A 75 kg indoor robot creeps up to obstacles at 0.1 m/s. Design the soft strip that touches low ones first and works a contact switch.

It sits on the front of a plastic skirt, centred 57 mm above the floor. There the skirt's face is curved to R539 for 108 mm along the curve to each side of the middle, then to R149 round the corners; it leans back 3° going up. The switch is a ribbon 8 mm high and 2 mm thick that reaches 232 mm along the curve to each side. Its lead enters the skirt through a 5 mm hole 90 mm to one side of the middle.

Skirt screws with 7.6 mm heads sit at the same height, 272 mm to each side, and must stay reachable. Sensors begin 95 mm above the floor. The strip is wiped with disinfectant and gets stray 254 nm light. Yearly need: 150.

The strip must yield, protect the ribbon and follow the skirt round both corners. I press-mould it in EPDM, which stands up to disinfectant and weather; stray UV-C needs an ageing test.

The section is a 19 mm round with its back cut to the skirt's face, so it stands 7 mm proud. It runs 240 mm along the curve to each side and ends in balls that don't catch on cloth. That leaves the screws at 272 mm free.

A groove 9 mm high and 4.5 mm deep in the back takes the 8 mm ribbon with 0.5 mm above and below. The ribbon lies on the groove's floor, 2.5 mm short of the skirt. The rubber in front of it is 2.5 mm thick at mid-height and thins to 1.2 mm at the groove's corners. Wiping doesn't work it; a knock pushes it against the skirt. The groove runs 4 mm past each end of the ribbon. Above and below it, about 4.7 mm of back remains for adhesive tape.

CAD program (build123d, mm):

```python
"""Bumper."""

from functools import cache
from math import cos, degrees, radians, sin, tan
from build123d import *

SIDE_R, CORNER_R, SIDE_ARC = 540, 150, 11.5
ROLL_LAND = 2  # default straight between two arcs of the outline; the skirt and this strip have none
SKIRT_Z = 38
SKIRT_DECK = 190
SKIRT_DRAFT = 3
BUMPER_Z, BUMPER_R, BUMPER_SUNK, BUMPER_RUN = 57, 9.5, 2.5, 240
BUMPER_GROOVE = (9, 4.5)
CUT = Mode.SUBTRACT


def polar(r, angle):
    return r * cos(radians(angle)), r * sin(radians(angle))


def on_plan(run, offset=0, land=ROLL_LAND):
    """Point and heading of the outline, run along it from the middle of the front."""
    arc, far = radians(SIDE_ARC), abs(run)
    corner = (SIDE_R - CORNER_R) * sin(arc) + land * cos(arc)
    centre = (SIDE_R - CORNER_R) * cos(arc) - land * sin(arc) - corner
    if far <= SIDE_R * arc:
        a = far / SIDE_R
        x, y = (SIDE_R + offset) * sin(a), centre - (SIDE_R + offset) * cos(a)
    else:
        a = arc + max(far - SIDE_R * arc - land, 0) / CORNER_R
        x, y = corner + (CORNER_R + offset) * sin(a), -corner - (CORNER_R + offset) * cos(a)
    return (x, y, degrees(a)) if run >= 0 else (-x, y, -degrees(a))


def plan(offset=0, land=ROLL_LAND):
    """The outline of the body, offset outward."""
    x, y, _ = on_plan(-SIDE_R * radians(SIDE_ARC), offset, land)
    with BuildSketch() as outline:
        with BuildLine():
            at, way = Vector(x, y), Vector(polar(1, -SIDE_ARC))
            for radius, turn in [(SIDE_R, 2 * SIDE_ARC), (CORNER_R, 90 - 2 * SIDE_ARC)] * 4:
                arc = JernArc(at, way, radius + offset, turn)
                at, way = arc @ 1, arc % 1
                if land:
                    at = Line(at, at + way * land) @ 1
        make_face()
    return outline.sketch


def band(run, inner, outer, land=ROLL_LAND):
    """The strip between two offsets of the outline, run to each side of the front, with square ends."""
    edge = [on_plan(r, o, land)[:2] for r, o in ((-run, -60), (-run, 120), (0, 200), (run, 120), (run, -60))]
    with BuildSketch() as strip:
        add(plan(outer, land))
        add(plan(inner, land), mode=CUT)
        Polygon(*edge, align=None, mode=Mode.INTERSECT)
    return strip.sketch


def skirt_offset(z):
    return -(z - SKIRT_Z) * tan(radians(SKIRT_DRAFT))


def skirt_cone(offset=0, z0=SKIRT_Z, z1=SKIRT_DECK):
    """The skirt's drafted outer form, to which the bumper's back is cut."""
    with BuildPart() as cone:
        extrude(Pos(0, 0, z0) * plan(skirt_offset(z0) + offset, 0), z1 - z0, taper=SKIRT_DRAFT)
    return cone.part


@cache
def bumper_body():
    lean, side = skirt_offset(BUMPER_Z) - BUMPER_SUNK, SIDE_R * radians(SIDE_ARC)
    with BuildPart() as body:
        with BuildLine() as path:
            for a, b in ((-BUMPER_RUN, -side), (-side, side), (side, BUMPER_RUN)):
                ThreePointArc(*[(*on_plan(run, lean, 0)[:2], BUMPER_Z) for run in (a, (a + b) / 2, b)])
        with BuildSketch(Plane(path.wire() @ 0, z_dir=path.wire() % 0)):
            Circle(BUMPER_R)
        sweep(path=path.wire())
        for end in body.faces().filter_by(GeomType.PLANE):
            with BuildSketch(Plane(end.center(), x_dir=(0, 0, 1), z_dir=end.normal_at())):
                Circle(BUMPER_R)
                split(bisect_by=Plane.XZ)
            revolve(axis=Axis(end.center(), (0, 0, 1)))
    return body.part


def bumper_groove():
    lean = skirt_offset(BUMPER_Z)
    with BuildPart() as groove:
        extrude(Pos(0, 0, BUMPER_Z) * band(BUMPER_RUN - 4, lean - 2, lean + BUMPER_GROOVE[1], 0), BUMPER_GROOVE[0] / 2, both=True)
    return groove.part


@cache
def make_bumper():
    with BuildPart() as bumper:
        add(bumper_body())
        add(skirt_cone(), mode=CUT)
        add(bumper_groove(), mode=CUT)
    return bumper.part


result = make_bumper()
```
